- Carries a safety laser scanner at the left rear corner of a cleaning robot, and shields its lens from below.
- Datum: x from the machine's centre line, z from the floor, y to the rear from the scanner's mounting face.
- Scanner: 0.8 kg, body 80 x 80 mm, centred at x = 368, z = 174 to 226. The lens hangs below it to z = 134. Two M5 threads in the mounting face, 48 mm apart at z = 200.
- View: open from straight ahead, round the outside, to the rear, between z = 146 and 172.
- Floor plate: underside at z = 186, edge at x = 280. Above it stands a moulded tank, which scatters by 2 mm and more: its lower edge, rounded to 25 mm, runs from x = 281 at z = 190 to x = 306 at z = 215, and it bulges out to x = 308 at z = 226.
- A squeegee rises to z = 120 underneath.
- Loads: 3 g jolts; 200 N if someone treads on it.
- Wet floor; 60 per year.

Bracket and shield can be one blank with one bend: 5 mm S235, laser-cut, welded under the floor plate along 65 mm, and coated with the chassis.

The upright web runs outward under the tank and rises ahead of the scanner, where two 5.5 mm holes take its screws. Its inner edge slopes to clear the tank's flank: it runs from x = 295 at z = 186 to x = 331 at z = 226, and passes the tank's rounded edge by 4.8 mm. A slope 5 mm further in would pass it by only 1.1 mm, less than the moulding's scatter. Outside x = 363 the web is cut away between the scanner's body and a low strip, which opens the view straight ahead and outward. The strip alone can't be bent cleanly: it stands only 12 to 16 mm high, and 5 mm sheet needs about 28 mm to bear on a 40 mm die. So the laser leaves the cut-out's piece joined to the strip along its whole lower edge, which makes the leg 46 mm high, and the piece is cut off there after bending.

The bend turns the lower edge into a shield 133 mm wide. It lies at z = 128 to 133, just below the lens and 8 mm above the raised squeegee. It reaches 88 mm to the rear, 8 mm past the scanner's body, and its rear corners are rounded to 40 mm so they don't catch.

A foot on the rear edge gives 200 x 88 = 17.6 N m. This bends the web along its 65 mm weld with about 65 MPa, and twists the 46 mm high strip beside the weld with about 50 MPa of shear.

The part in CadQuery (millimetres):

```python
"""Left scanner arm."""

import cadquery as cq

CLEAR = {3: 3.4, 4: 4.5, 5: 5.5, 6: 6.6, 8: 9}  # clearance holes
TANK_Z = 190
PLATE = 4
ARM_T = 5
FLOOR_Z = TANK_Z - PLATE
SCANNER_AT, SCANNER_Z, SCANNER_W, SCANNER_H, SCANNER_HEAD = (368, 530), 226, 80, 52, 40
SCANNER_HOLES, SCANNER_HOLE_Z = 48, 26


def outline(corners, depth):
    """A block across y = 0 with corners (x, z) or (x, z, radius)."""
    block = cq.Workplane("XZ", origin=(0, depth / 2, 0)).polyline([c[:2] for c in corners]).close().extrude(depth)
    for u, v, radius in (c for c in corners if len(c) > 2):
        block = block.edges(cq.selectors.NearestToPointSelector((u, 0, v))).fillet(radius)
    return block


x, guard = SCANNER_AT[0], SCANNER_Z - SCANNER_H - SCANNER_HEAD - 6

# the bent sheet, with an inside bend radius of ARM_T
arm = (
    cq.Workplane("YZ")
    .moveTo(-ARM_T, SCANNER_Z)
    .lineTo(-ARM_T, guard + 2 * ARM_T)
    .tangentArcPoint((ARM_T, guard), relative=False)
    .lineTo(SCANNER_W + 8, guard)
    .lineTo(SCANNER_W + 8, guard + ARM_T)
    .lineTo(ARM_T, guard + ARM_T)
    .tangentArcPoint((0, guard + 2 * ARM_T), relative=False)
    .lineTo(0, SCANNER_Z)
    .close()
    .extrude(500)
)

# the cut-out's piece stays on the low strip until the sheet is bent
web = [
    (x + 40, SCANNER_Z, 3),
    (x - 37, SCANNER_Z, 3),
    (x - 73, FLOOR_Z, 5),
    (215, FLOOR_Z),
    (215, guard + 26, 5),
    (x - 85, guard + 12),
    (x - 85, guard - 1),
    (x + 48, guard - 1),
    (x + 48, guard + 12),
    (x - 5, guard + 16, 4),
    (x - 5, SCANNER_Z - SCANNER_H, 4),
    (x + 40, SCANNER_Z - SCANNER_H, 3),
]
arm = arm.intersect(outline(web, 200))
arm = arm.edges("|Z").edges(">Y").fillet(40)

result = (
    arm.copyWorkplane(cq.Workplane("XZ", origin=(x, -ARM_T, SCANNER_Z - SCANNER_HOLE_Z)))
    .rarray(SCANNER_HOLES, 1, 2, 1)
    .hole(CLEAR[5])
)
```
